A welder switches each holding magnet of a robot's base by swinging a handle through half a turn, level with the floor. Design that handle.

It goes into a round hub on the magnet's spindle. Measured from the spindle's axis, the hub has a flat seat at 11.5 mm, at the bottom of a 14 mm counterbore 2 mm deep. Behind the seat is an M8 thread, 16 mm deep. The thread's axis is level and 28 mm above the base plate.

The hand may push with 60 N at the very end. It must fit a whole hand, with room for fingers underneath. Expect spatter, grinding dust and rough handling. Volume: 1,800 a year.

A plain round bar does the job. It is turned from free-cutting steel 11SMnPb30, which machines quickly, and blackened.

The grip is 96 mm long from its shoulder. The 94 mm of it outside the hub are enough for the width of a hand. At 13 mm diameter it enters the 14 mm counterbore and leaves 28 − 6.5 = 21.5 mm for fingers above the plate. The outer end is rounded to 2 mm.

The M8 stud is 14 mm long, so it can't bottom in the 16 mm hole before the shoulder meets its seat. A relief 3 mm long and 6.2 mm in diameter lets the thread finish clear of the shoulder. It is also the weakest section: 60 N at 99 mm gives 5.9 N·m, and over π × 6.2³ / 32 = 23.4 mm³ that is about 254 MPa. Cold-drawn bar yields at around 400 MPa.

The part in CadQuery (millimetres):

```python
"""Lever. z runs outward along the bar from its shoulder, which lies 11.5 mm from the spindle's axis."""

import cadquery as cq

LEVER_D = 13
LEVER = 96

LEVER_THREAD, LEVER_RELIEF = 14, (6.2, 3)

lever = (
    cq.Workplane("XY")
    .circle(LEVER_D / 2)
    .extrude(LEVER)
    .faces(">Z")
    .edges()
    .fillet(2)
    .faces("<Z")
    .edges()
    .chamfer(0.3)
)

result = (
    lever.faces("<Z")
    .workplane()
    .circle(LEVER_RELIEF[0] / 2)
    .extrude(LEVER_RELIEF[1])
    .faces("<Z")
    .workplane()
    .circle(8 / 2)
    .extrude(LEVER_THREAD - LEVER_RELIEF[1])
    .faces("<Z")
    .edges()
    .chamfer(1)
)
```
